Spray tank for a vineyard robot, 150 a year, for at least 340 L of pesticide mix, in sun and on rough ground.

Datum: floor level, centreline, the tank's rear face.
- It rests on a flat steel floor 1,026 mm wide, with an opening of 430 x 180 mm centred 465 mm ahead for a low point, 60 mm deep at most.
- Six upright clamps hold it, at the sides 287 and 630 mm ahead, and in front 210 mm to each side. Each takes two screws 84 mm apart, 100 mm up, and needs a recess 150 mm wide, 20 deep from the deck's edge: its floor lies 505 mm from the centreline at the sides, and 790 mm ahead in front.
- Filler: 320 mm bore, eight screws on a 350 mm circle, level, 235 mm ahead.
- Rear ports, left of centre, across/up/hole: 300/77/42, 250/387/32, 376/147/27, 130/77/25 mm.
- Drain: 36 mm, in the low point.
- Sight tube: 16 mm holes, rear left corner, 92 and 397 up.
- Room: 840 mm long, 1,070 wide, 600 high.

A hollow body of this size, at 150 a year, calls for rotational moulding: the mould sees no pressure and stays affordable. HDPE resists pesticide and takes spin-welded fittings. The powder is a UV-stabilised moulding grade, as plain HDPE turns brittle in the sun. The wall is 8 mm.

The tank fills the deck's width and is 560 mm high at the neck, for about 375 L. All edges are generously rounded, so the powder covers them evenly. The flanks bulge and carry four shallow ribs each, 6 mm deep at their ends and about 9 at most in the middle, against bellying.

The mould parts level round the widest line. The six clamp recesses are therefore open downward, with sloped sides, and draw with the lower half. The sump is 50 mm deep with 15 degrees of draft, and drops through the floor's opening so the last of the mix gathers there.

The filler's opening is routed afterwards in a neck of 400 mm, which leaves a flat land for its screws. Ports and clamp inserts are drilled in a jig.

The part in CadQuery (millimetres):

```python
"""Tank, of UV-stabilised HDPE. x to its right, y forward, z up from the brief's datum.
The figures for deck, clamps, ports, sight tube, sump and drain are measured from the robot's origin instead, 20 mm further back and 443 mm lower."""

import math
import cadquery as cq

SIDES = (-1, 1)
UP, DOWN, LEFT, RIGHT, FORE, AFT = (0, 0, 1), (0, 0, -1), (-1, 0, 0), (1, 0, 0), (0, 1, 0), (0, -1, 0)
TUBE = 40
DECK_X = 525
DECK_FRONT = 830
DECK_Z = 440
RAIL_Z = DECK_Z - TUBE / 2
FLOOR_T = 3
TANK_REAR, TANK_WALL, TANK_R, TANK_BLEND = 20, 8, 45, 14
TANK_Z = DECK_Z + FLOOR_T
TANK_SIDE = [(45, 45), (758, 45), (771, 170, 748, 305), (650, 372), (380, 412, 45, 424)]
TANK_END = [(-470, 45), (470, 45), (481, 170, 452, 440), (-452, 440), (-481, 170, -470, 45)]
TANK_CORNER = ((400, 20), (500, 140))
TANK_PLAN = [(-400, 20), *TANK_CORNER, (500, 758), (360, 790), (-360, 790), (-500, 758), (-500, 140)]
ROOF_SIDE = [(50, 300), (715, 300), (705, 358), (520, 455, 50, 506)]
ROOF_END = [(-420, 290), (420, 290), (420, 415), (384, 460), (310, 490), (0, 512, -310, 490), (-384, 460), (-420, 415)]
NECK_Y, NECK_D, NECK_TOP, FILLER_D, FILLER_PCD, FILLER_SCREWS = 235, 400, 560, 320, 350, 8
TANK_INSERT = (16, 28, 20)
RIBS = [(690, 236, 560, 362), (568, 238, 400, 388), (438, 230, 266, 390), (298, 230, 196, 332)]  # y, z at each end
RIB_R, RIB_DEPTH = 30, 6
POCKET_W, POCKET_H, POCKET_DEPTH, POCKET_R = 150, 135, 20, 25
CLAMP_Y, CLAMP_X = (307, 650), 210
CLAMP_Z = 543
CLAMP_SCREWS = 84
LEVEL_SPOTS = ((0.69, 535), (0.42, 840))  # sight tube elbows: how far along the rear left corner, height
TANK_PORTS = {"outlet": (-300, 520, 42), "return": (-250, 830, 32), "jet": (-376, 590, 27), "level": (-130, 520, 25)}  # x, z, hole
SUMP_Y = 485
SUMP_FLOOR = (370, 120)
SUMP_DEPTH = 50
SUMP_DRAFT = 15
SUMP_R = 30
DRAIN_XY = (50, 470)
DRAIN_HOLE = 36
BADGE_D, BADGE_Z, BADGE_H = 140, 220, 5  # the round boss on the tank's nose


def at(x, y, z, way=UP, across=RIGHT):
    """A place whose z points along way and whose x points across."""
    return cq.Location(cq.Plane(cq.Vector(x, y, z), cq.Vector(across), cq.Vector(way)))


def polar(r, degrees):
    return r * math.cos(math.radians(degrees)), r * math.sin(math.radians(degrees))


def circle_of(pcd, count, start=0):
    return [polar(pcd / 2, start + 360 * k / count) for k in range(count)]


def curved(rows, workplane):
    """A closed outline through points (u, v) and arcs (via u, via v, u, v)."""
    outline = workplane.moveTo(*rows[0])
    for row in rows[1:]:
        if len(row) == 4:
            outline = outline.threePointArc(row[:2], row[2:])
        else:
            outline = outline.lineTo(*row)
    return outline.close()


def rod(start, way, d, length, r=0):
    """A cylinder from start along way, with its rims rounded to r."""
    bar = cq.Solid.makeCylinder(d / 2, length, cq.Vector(start), cq.Vector(way))
    return bar.fillet(r, [e for e in bar.Edges() if e.geomType() == "CIRCLE"]) if r else bar


def tub(width, length, r, y, z, height, draft, floor_r):
    """A rounded rectangle that widens upwards from z, with its floor's edge rounded to floor_r."""
    plan = cq.Sketch().rect(width, length).vertices().fillet(r)
    body = cq.Workplane("XY", origin=(0, y, z)).placeSketch(plan).extrude(height, taper=-draft)
    return body.faces("<Z").edges().fillet(floor_r).solids().val()


def prism_side(rows):
    return curved(rows, cq.Workplane("YZ", origin=(-DECK_X, 0, 0))).extrude(2 * DECK_X)


def prism_end(rows):
    return curved(rows, cq.Workplane("XZ")).extrude(-DECK_FRONT)


def swollen(core, r):
    """The core grown by r all round, with round edges."""
    skin = max(core.shell([], r).Shells(), key=lambda shell: shell.Area())
    return cq.Solid.makeSolid(skin)


def blended(form, tools, r, cut=False):
    """Adds the tools to the form, or cuts them from it, and rounds the edges where they meet."""
    joined = (form.cut(*tools) if cut else form.fuse(*tools)).clean().Solids()[0]
    old = [edge for shape in (form, *tools) for edge in shape.Edges()]
    seam = cq.Compound.makeCompound(joined.Edges()).cut(*old).Edges()
    return joined.fillet(r, seam).Solids()[0]


BELLY = (
    prism_side(TANK_SIDE)
    .intersect(prism_end(TANK_END))
    .intersect(curved(TANK_PLAN, cq.Workplane("XY")).extrude(NECK_TOP))
    .solids()
    .val()
)
ROOF = prism_side(ROOF_SIDE).intersect(prism_end(ROOF_END)).solids().val()


def tank_side_x(z):
    """Half the tank's width at a height above its foot."""
    arc = cq.Edge.makeThreePointArc(*(cq.Vector(*p, 0) for p in (TANK_END[1], TANK_END[2][:2], TANK_END[2][2:])))
    centre = arc.arcCenter()
    return centre.x + math.sqrt((arc.radius() + TANK_R) ** 2 - (z - centre.y) ** 2)


CLAMP_AT = [at(s * DECK_X, y, RAIL_Z, (s, 0, 0), (0, s, 0)) for s in SIDES for y in CLAMP_Y] + [at(s * CLAMP_X, DECK_FRONT, RAIL_Z, FORE, LEFT) for s in SIDES]
TO_TANK = cq.Location(cq.Vector(0, -TANK_REAR, -TANK_Z))  # from the robot's origin to the tank's
CLAMP_INSERT_AT = [p * cq.Location(cq.Vector(s * CLAMP_SCREWS / 2, CLAMP_Z - RAIL_Z, -POCKET_DEPTH)) for p in CLAMP_AT for s in SIDES]
CORNER_START, CORNER_END = (cq.Vector(-x, TANK_REAR + y, 0) for x, y in TANK_CORNER)
CORNER_WAY = cq.Vector(UP).cross(CORNER_END - CORNER_START).normalized()
LEVEL_AT = [
    at(*(CORNER_START + (CORNER_END - CORNER_START) * f + CORNER_WAY * TANK_R + cq.Vector(0, 0, z)).toTuple(), CORNER_WAY, way)
    for (f, z), way in zip(LEVEL_SPOTS, (UP, DOWN))
]
DRAIN_AT = at(*DRAIN_XY, TANK_Z - SUMP_DEPTH, DOWN)
NOSE_ARC = cq.Edge.makeThreePointArc(*(cq.Vector(0, *p) for p in (TANK_SIDE[1], TANK_SIDE[2][:2], TANK_SIDE[2][2:])))
NOSE_CENTRE = NOSE_ARC.arcCenter()
BADGE_AT = cq.Vector(0, NOSE_CENTRE.y + math.sqrt(NOSE_ARC.radius() ** 2 - (BADGE_Z - NOSE_CENTRE.z) ** 2), BADGE_Z)
BADGE_WAY = (BADGE_AT - NOSE_CENTRE).normalized()


def tank_form(inset=0):
    """The tank's skin, or the face that lies inset inside it."""
    flank, hollow, ridge = inset * math.tan(math.pi / 8), TANK_BLEND + inset, TANK_BLEND - inset
    belly, roof = (swollen(core, TANK_R - inset) for core in (BELLY, ROOF))
    pocket = tub(
        POCKET_W + 2 * flank, 2 * (POCKET_H + flank), POCKET_R + flank,
        TANK_Z - RAIL_Z, -POCKET_DEPTH - inset, 2 * POCKET_DEPTH, 45, hollow,
    )
    shift = inset * math.tan(math.radians(45 - SUMP_DRAFT / 2))
    sump = tub(
        *(size - 2 * shift for size in SUMP_FLOOR), SUMP_R - shift,
        SUMP_Y - TANK_REAR, inset - SUMP_DEPTH, 2 * SUMP_DEPTH, SUMP_DRAFT, ridge,
    )
    neck = rod((0, NECK_Y, NECK_TOP - 200), UP, NECK_D - 2 * inset, 200 - inset, r=ridge)
    badge = rod(BADGE_AT + BADGE_WAY * (TANK_R + BADGE_H - inset), BADGE_WAY * -1, BADGE_D - 2 * inset, 40, r=ridge)

    form = belly.clean()
    for part in (roof, neck, sump, badge):
        form = blended(form, [part], hollow)
    form = blended(form, [pocket.moved(TO_TANK * p) for p in CLAMP_AT], ridge, cut=True)
    for s in SIDES:
        for y0, z0, y1, z1 in RIBS:
            a, b = (cq.Vector(s * (tank_side_x(z) + RIB_R - RIB_DEPTH), y, z) for y, z in ((y0, z0), (y1, z1)))
            r, run = RIB_R + inset, (b - a).Length
            x45, y45 = polar(r, 45)
            plane = cq.Plane(a, b - a, (b - a).cross(cq.Vector(s, 0, 0)))
            outline = [(-r, 0), (run + r, 0), (run + x45, y45, run, r), (0, r), (-x45, y45, -r, 0)]
            rib = curved(outline, cq.Workplane(plane)).revolve(360, (0, 0, 0), (1, 0, 0))
            form = blended(form, [rib.solids().val()], ridge, cut=True)
    return form


def tank_holes():
    """Place, diameter: z of each place points out of the tank."""
    holes = [(p, TANK_INSERT[0]) for p in CLAMP_INSERT_AT] + [(p, 16) for p in LEVEL_AT] + [(at(x, TANK_REAR, z, AFT), d) for x, z, d in TANK_PORTS.values()] + [(DRAIN_AT, DRAIN_HOLE)]
    return [(TO_TANK * p, d) for p, d in holes] + [(at(x, NECK_Y + y, NECK_TOP), 3) for x, y in circle_of(FILLER_PCD, FILLER_SCREWS)]


drills = [rod((0, 0, -2 * TANK_WALL), UP, d, 3 * TANK_WALL).moved(p) for p, d in tank_holes()]
tank = (
    cq.Workplane(obj=tank_form())
    .cut(cq.Workplane(obj=tank_form(TANK_WALL)))
    .cut(cq.Workplane(obj=rod((0, NECK_Y, NECK_TOP - 2 * TANK_WALL), UP, FILLER_D, 3 * TANK_WALL)))
    .cut(cq.Workplane(obj=cq.Compound.makeCompound(drills)))
)

result = tank
```
